Design the outer shell of a floor robot's contact bumper, which yields 25 mm backward and 8 mm to either side against springs (up to 110 N and 45 N) and so trips switches. Measured from the floor under the robot's middle, y backward, two blocks with faces 60 mm square carry it from inside the front at x ±160, z 154; a fixed laser scanner rises through its top, and needs a room 68 mm wide, its front corners rounded to 10 mm, that reaches forward to y -353; and fixed side covers begin at y -211, 280 mm out, with a step above z 238 that is 262 mm out, but only 257 at its front end. A light strip inside the front shines out at z 204, the robot behind is 596 mm wide, the floor is wet, and 300 shells are made a year.

The shell must be light, take scrapes and follow a curved nose. I form it from 10 mm ABS sheet, two shells at a time with their lower edges together, and open it on the router. Drawn in from the open rear, the sheet stretches to about 2.4 times its area (0.24 m2 of skin from 0.10 m2), which leaves the wall of 4 mm on average; 4 mm sheet would leave less than 2. It reaches from 82 mm above the floor to about 238 mm at the front, with an 18 mm shoulder, and ends at y -215, where it is as wide as the robot.

The cut-outs in the top follow from the travel. The scanner's slot is 68 + 2 x 8 = 84 mm wide and starts at y -378, 25 mm ahead of the scanner's room. Behind y -240 the top is cut away to 272 mm on each side: the step's 262, 8 of travel and 2 of air. Pushed right back, that edge stops 4 mm short of the side covers, while the shell's flanks slide over them.

Three slots, 124 x 10 mm, let the light out. The bridges between them keep the front in one piece.

The model, in CadQuery:

```python
"""Bumper."""

import math
import cadquery as cq

WALL = 4
BASE_FRONT, BASE_REAR, BASE_HALF = -405, 402, 298
BASE_NOSE = (284, -378, 80)
BASE_TAIL = (390, 60)
BUMPER_LOW, BUMPER_TOP, BUMPER_RISE, BUMPER_REAR, SHOULDER_R = 82, 238, 2, -215, 18
BAND_HALF = 262
LIGHT_Z = 204
LIDAR_Y, LIDAR_EARS = -315, 38
BUMP_TRAVEL = 25
BUMP_SIDE = 8


def tilted(angle):
    """The direction that leans from +z toward -y."""
    return cq.Vector(0, -math.sin(math.radians(angle)), math.cos(math.radians(angle)))


def base_plan(inset, z):
    (nose_x, nose_y, nose_r), (tail_y, tail_r) = BASE_NOSE, BASE_TAIL
    plan = (
        cq.Workplane("XY", origin=(0, 0, z))
        .moveTo(-nose_x, nose_y)
        .threePointArc((0, BASE_FRONT), (nose_x, nose_y))
        .lineTo(BASE_HALF, BUMPER_REAR)
        .lineTo(BASE_HALF, tail_y)
        .threePointArc((0, BASE_REAR), (-BASE_HALF, tail_y))
        .lineTo(-BASE_HALF, BUMPER_REAR)
        .close()
        .val()
    )
    for y, r in ((nose_y, nose_r), (tail_y, tail_r), (BUMPER_REAR, 300)):
        plan = plan.fillet2D(r, [v for v in plan.Vertices() if abs(v.Y - y) < 0.01])
    if inset:
        plan = plan.offset2D(-inset)[0]
    return plan


def bumper_form(inset=0):
    top = cq.Plane((0, BASE_FRONT, BUMPER_TOP), (1, 0, 0), tilted(BUMPER_RISE))
    above = cq.Workplane(top).workplane(offset=-inset).rect(2000, 2000).extrude(200)
    return (
        cq.Workplane(obj=base_plan(inset, 20))
        .toPending()
        .extrude(260)
        .cut(above)
        .faces(">Z")
        .edges()
        .fillet(SHOULDER_R - inset)
    )


def lidar_notch():
    """What the bumper's top leaves free for the laser scanner and the side covers' step, through all its travel."""
    rear, lidar, band = BUMPER_REAR - BUMP_TRAVEL, 34 + BUMP_SIDE, BAND_HALF + BUMP_SIDE + 2
    half = [(lidar, LIDAR_Y - LIDAR_EARS - BUMP_TRAVEL), (lidar, rear), (band, rear), (band, 0)]
    return (
        cq.Workplane("XY", origin=(0, 0, BUMPER_TOP - 10))
        .polyline(half + [(-x, y) for x, y in half[::-1]])
        .close()
        .extrude(30)
        .edges("|Z and (not >Y)")
        .fillet(10)
    )


def light_slots():
    return (
        cq.Workplane("XZ", origin=(0, -360, 0))
        .pushPoints([(x, LIGHT_Z) for x in (-140, 0, 140)])
        .slot2D(124, 10)
        .extrude(60)
    )


envelope = cq.Workplane("XY", origin=(0, -420, BUMPER_LOW)).box(
    640, BUMPER_REAR + 420, 300 - BUMPER_LOW, centered=(True, False, False)
)

result = (
    bumper_form()
    .intersect(envelope)
    .cut(bumper_form(WALL))
    .cut(lidar_notch())
    .cut(light_slots())
)
```
